A toothed cup is the flexing gear of a 120 to 1 strain wave reducer. Heights start at its seat on the output hub, which has a 19.98 mm pilot, eight M6 screws on a 30 mm circle, clamping through a 41 mm disc, and four 3 mm pins on 26 mm, each midway between two screws. A screw head 5.5 mm across stands 1.5 mm above the seat, 24 mm off the axis. A ball bearing, 61.34 mm outside and 9 mm wide, centred at 26.3 mm, presses the mouth into an oval, 0.265 mm out and in. There 240 teeth must mesh with a fixed ring of 242, module 0.265, 63.875 mm over its tips, from 19 to 31 mm; that ring is slid over the cup while it is round. Torque is 78 N m for 2.9 thousand million bends and 304 N m in a crash. The shop has no hob this fine. We need 5,000 a year.

Endless bending wants thin walls, and torque wants enough of them. The barrel is 0.35 mm thick, at 145 MPa of shear in a crash. The floor is 0.4 mm, at 269 MPa where the boss's blend ends.

The cup is forged from 42CrMo4 and hardened and tempered while thick, so the quench cannot warp the thin walls. Then it is turned thin, drilled, hobbed and tumbled. A straight broach cannot sink the teeth toward the mouth, so a topping hob of module 0.265 must be bought; it is fed 0.07 mm deeper there. The barrel is smaller than the tooth roots, so the hob runs out over it.

Barrel and floor meet in a 1.5 mm inside radius. The 3 mm boss lifts the floor to 2.6 mm, clear of the screw head by 1.1 mm.

The tips measure 63.855 mm, 0.02 less than the fixed ring's, so it slides over. The gaps end in full radii because the rim bends under them. The mouth swings furthest, so the teeth sink by 0.07 mm over their last 6.5 mm.

The model, in CadQuery:

```python
"""Flexspline."""

import math
import cadquery as cq

EDGE = 0.3  # broken edges
LEAD = 0.5  # lead-in chamfers
CSK = 0.3  # a hole's mouth is this much wider than the hole
CUP_TEETH = 240
MODULE, TOOTH_W = 0.265, 12
PRESSURE_ANGLE = math.radians(20)
HALF_PITCH = math.pi * MODULE / 2
TOOTH_T = HALF_PITCH + 0.007  # on the pitch circle; this closes the backlash
FLANK_RISE = 0.055  # the straight flank ends so far over the pitch circle
TIP_R = 0.11  # the tips are rounded, so that they enter and leave the mesh clear of each other
GAP_R = 0.15  # the gaps end in a full radius, since the cup's rim bends to and fro under them
ADDENDUM = FLANK_RISE + TIP_R * (1 - math.sin(PRESSURE_ANGLE))
LEAD_RELIEF, LEAD_RELIEF_L = 0.07, 6.5  # depth at the mouth, and length
TOPPING = 0.05  # the cutters take this off the turned blanks, and so cut tips and flanks together
CUP_TIP_D = MODULE * CUP_TEETH + 2 * ADDENDUM
CUP_BLANK_D = CUP_TIP_D + 2 * TOPPING
NECK_H = 18  # of the fixed ring, up to its flange; the cup ends level with that ring
FLANGE_H = 10
SPIGOT_H = 3
INPUT_FACE = NECK_H + FLANGE_H
SPLINE_H = INPUT_FACE + SPIGOT_H
CUP_H = SPLINE_H
CUP_BORE = 61.34  # the size 25 wave bearing's outside
CUP_WALL, CUP_FLOOR = 0.35, 0.4
CUP_CORNER = 1.5  # inside, between barrel and floor
BOSS_D, BOSS_H, BOSS_BORE, BOSS_BLEND = 40, 3, 20, 1.2
BAND_RUN_OUT = 2.5  # the toothed band tapers into the barrel
BARREL_D, FLOOR_Z, BAND_Z = CUP_BORE + 2 * CUP_WALL, BOSS_H - CUP_FLOOR, CUP_H - TOOTH_W
CUP_PCD, CUP_SCREWS = 30, 8
CUP_SCREW = (6, 22)  # thread and length
PIN_PCD = 26
PINS = 4
PIN_ANGLE = 67.5  # from a cup screw
PIN_D = 3
PIN_SEAT_D = PIN_D - 0.02  # reamed through hub and cup together, once they are screwed tight
CLEARANCE = {3: 3.4, 6: 6.4}


def turned(*corners):
    """Turned shape from (diameter, height) corners."""
    return cq.Workplane("XZ").polyline([(d / 2, z) for d, z in corners]).close().revolve(360, (0, 0), (0, 1))


def rims(body, *corners):
    """The circular edges about the axis at these (diameter, height) corners."""
    return body.edges("%CIRCLE").filter(lambda e: math.hypot(e.Center().x, e.Center().y) < 1e-4 and any(
        abs(2 * e.radius() - d) < 1e-4 and abs(e.Center().z - z) < 1e-4 for d, z in corners))


def underside(z):
    """A face at height z that looks down."""
    return cq.Workplane(cq.Plane(origin=(0, 0, z), xDir=(1, 0, 0), normal=(0, 0, -1)))


def toothed_outline(teeth, sink=0):
    """Wire round a ring of teeth, one of which lies on +x; sink draws all toward the axis."""
    pitch_r, sin, cos = MODULE * teeth / 2, math.sin(PRESSURE_ANGLE), math.cos(PRESSURE_ANGLE)
    # Points of one flank: distance from the tooth's middle, and rise over the pitch circle
    foot = HALF_PITCH - GAP_R * cos, (TOOTH_T / 2 - HALF_PITCH + GAP_R * cos) * cos / sin
    shoulder = TOOTH_T / 2 - FLANK_RISE * sin / cos, FLANK_RISE
    crown = shoulder[0] - TIP_R * cos, ADDENDUM

    def point(k, side, across, rise):
        angle = 2 * k * math.pi / teeth + side * across / pitch_r
        return cq.Vector(math.cos(angle), math.sin(angle), 0) * (pitch_r + rise - sink)

    edges = []
    for k in range(teeth):
        a, b, c, d, e, f = (point(k, side, *at) for side in (-1, 1) for at in (foot, shoulder, crown)[::-side])
        edges += [
            cq.Edge.makeLine(a, b),
            cq.Edge.makeTangentArc(b, b - a, c),
            cq.Edge.makeLine(c, d),
            cq.Edge.makeTangentArc(d, d - c, e),
            cq.Edge.makeLine(e, f),
            cq.Edge.makeTangentArc(f, f - e, point(k + 1, -1, *foot)),
        ]
    return cq.Wire.assembleEdges(edges)


# The cup is drawn round, as it is made: its tips then just clear those of the fixed ring, the spline. The wave bearing presses it 0.265 out at the long axis.
# Bent so, its teeth stand 0.23 deep in the spline's, the flanks come within 0.002 of each other over the whole width, and some 50 teeth share the rated torque.
# The tips enter and leave about 40 degrees from the long axis, with 0.035 to 0.09 to spare; a lift that is 0.02 off moves the flanks by about 0.007.
# Cup and spline are measured over pins and matched into sets for backlash.
cup = turned(
    (BOSS_BORE, 0), (BOSS_D, 0), (BOSS_D, FLOOR_Z), (BARREL_D, FLOOR_Z), (BARREL_D, BAND_Z - BAND_RUN_OUT),
    (CUP_BLANK_D, BAND_Z), (CUP_BLANK_D, CUP_H), (CUP_BORE, CUP_H), (CUP_BORE, BOSS_H), (BOSS_BORE, BOSS_H))
cup = rims(cup, (CUP_BORE, BOSS_H)).fillet(CUP_CORNER)
cup = rims(cup, (BARREL_D, FLOOR_Z)).fillet(CUP_CORNER + CUP_WALL)
cup = rims(cup, (BOSS_D, FLOOR_Z)).fillet(BOSS_BLEND)
cup = rims(cup, (BOSS_BORE, 0), (CUP_BLANK_D, CUP_H)).chamfer(LEAD)
cup = rims(cup, (BOSS_D, 0), (CUP_BORE, CUP_H)).chamfer(EDGE)
cup = (
    cup.copyWorkplane(underside(0))
    .polarArray(CUP_PCD / 2, 0, 360, CUP_SCREWS)
    .cskHole(CLEARANCE[CUP_SCREW[0]], CLEARANCE[CUP_SCREW[0]] + CSK, 90, BOSS_H)
)
cup = (
    cup.copyWorkplane(underside(0))
    .polarArray(PIN_PCD / 2, -PIN_ANGLE, 360, PINS)
    .hole(PIN_SEAT_D, BOSS_H)
)
sections = [
    toothed_outline(CUP_TEETH, sink).moved(cq.Location((0, 0, z)))
    for z, sink in ((0, 0), (CUP_H - LEAD_RELIEF_L, 0), (CUP_H, LEAD_RELIEF))
]
cup = cup.intersect(cq.Workplane(obj=cq.Solid.makeLoft(sections, True)))

result = cup
```
